We need a bracket that holds the upper end of a cable bundle inside the couch's shoulder. The bundle stands along the shoulder's turning axis and twists below this point.

Datum: the midpoint between two existing 6.6 mm holes in the inner face of a cast cheek, 30 mm thick. The holes are 55 apart fore and aft, the front one 20 higher. Only the cheek's outer side can be reached with a driver.

The bundle sits in a rubber grip for a 62 mm hole. Its centre is 100 in from the cheek's face, 216 up and 19 back. Allow a downward pull of 100 N there.

The arm's cover turns about an axis 232 ahead and 105 up. Above a height of 205, stay outside a radius of 231 from that axis. Dry interior; four a year.

The grip stands above and inboard of the holes, so an angle does the job: one leg up the cheek, one arm over the bundle. I laser-cut it from 5 mm S235 and fold it once, then tumble and zinc-plate it.

The strip is 84 wide, which leaves 11 mm on each side of the 62 hole, and the arm runs 11 past it. The pull bends the leg with 100 N × 0.1 m = 10 N m. Where a thread crosses the leg, (84 − 6) × 5² / 6 = 325 mm³ is left, so the stress is 31 MPa, which is low for this steel.

The screws can only be turned from outside the cheek, so the M6 threads are in the bracket itself, near its foot.

The leg leans back 5°. Upright, its top front corner would be 221 from the arm's axis and the raised cover would hit it. Leaning, the corner is at 239 and clears. The leg's front edge comes nearer: at a height of 205 it is at 231, right on the limit. The screws' play in the 6.6 holes can tip it 2 mm forward or back there, so the mast must be pushed back while its screws are tightened.

The part in build123d (millimetres):

```python
"""Grip mast, lying on its leg: x runs up the leaning leg from its foot, y to the rear, and z inward from the cheek's face.

The brief's datum, midway between the holes, is at (30, 0, 0).
"""

from types import SimpleNamespace as Sizes
from build123d import *

PITCH = {3: 0.5, 4: 0.7, 5: 0.8, 6: 1, 8: 1.25, 10: 1.5, 12: 1.75, 16: 2}
CORE = {3: 2.5, 4: 3.3, 5: 4.2, 6: 5, 8: 6.8, 10: 8.5, 12: 10.2, 16: 14}
PAD = 5
YOKE = Sizes(base_r=215, base_top=382, inner=125, outer=160, cheek_r=175, foot=140)
CLAMP = Sizes(name="Harness clamp", bore=62, height=48, holes=96)
AXIS_GRIP = (0, CLAMP.bore, 12)
GRIP_MAST = Sizes(heel=30, top=217, arm=142, reach=100, width=84, thick=5, lean=5)  # on the yoke's left cheek; it leans back, clear of the raised hub cover
ALONG = Location(Plane((0, 0, 0), x_dir=(0, 0, -1), z_dir=(1, 0, 0)))
CUT = Mode.SUBTRACT
SINKING = (Align.CENTER, Align.CENTER, Align.MAX)


def spot(x, y, z, way=(0, 0, 1)):
    """Where a screw's head bears; the head points along way."""
    return Location(Plane((x, y, z), z_dir=way))


def within(frame, spots):
    return [frame * s for s in spots]


def drilled(spots, diameter, depth, below=0):
    with Locations(*[s * Pos(0, 0, -below) for s in spots]):
        Cylinder(diameter / 2, depth, align=SINKING, mode=CUT)


def tapped(spots, size, depth, below=0, blind=True):
    """Threads that start so far below the heads; a blind one has three pitches of core hole under it."""
    drilled(spots, size, depth, below)
    if blind:
        drilled(spots, CORE[size], depth + 3 * PITCH[size], below)


def folded(course, thick, width):
    """A strip that is bent to one thickness of radius; course is its middle as (x, z)."""
    with BuildSketch(Plane.XZ) as profile:
        with BuildLine():
            FilletPolyline(*course, radius=1.5 * thick)
        trace(line_width=thick)
    extrude(profile.sketch, width / 2, both=True)


def side_spots(y, way, points):
    return [spot(x, y, z, (0, way, 0)) for x, z in points]


CHEEK_CLAMPS = side_spots(YOKE.outer, 1, [(-40, 400), (-60, 480), (-5, 500), (55, 430), (110, 402)])
MAST_SPOTS = [s * Pos(0, 0, -PAD) for s in CHEEK_CLAMPS[1:3]]
MAST_FRAME = Pos((MAST_SPOTS[0].position + MAST_SPOTS[1].position) / 2) * Rot(0, -90 - GRIP_MAST.lean, 0) * Pos(-GRIP_MAST.heel, YOKE.inner + PAD - YOKE.outer, 0) * Rot(90, 0, 0)
J3_UPPER_GRIP = MAST_FRAME * Pos(GRIP_MAST.heel + GRIP_MAST.top, 0, GRIP_MAST.reach) * ALONG * Rot(0, 0, 60)


def mast_course():
    low, top = GRIP_MAST.thick / 2, GRIP_MAST.heel + GRIP_MAST.top - GRIP_MAST.thick / 2
    return [(0, low), (top, low), (top, GRIP_MAST.arm)]


local = MAST_FRAME.inverse()
with BuildPart() as mast:
    folded(mast_course(), GRIP_MAST.thick, GRIP_MAST.width)
    drilled([local * J3_UPPER_GRIP], AXIS_GRIP[1], GRIP_MAST.thick)
    tapped(within(local, MAST_SPOTS), 6, GRIP_MAST.thick, YOKE.outer - PAD - YOKE.inner, blind=False)

result = mast.part
```
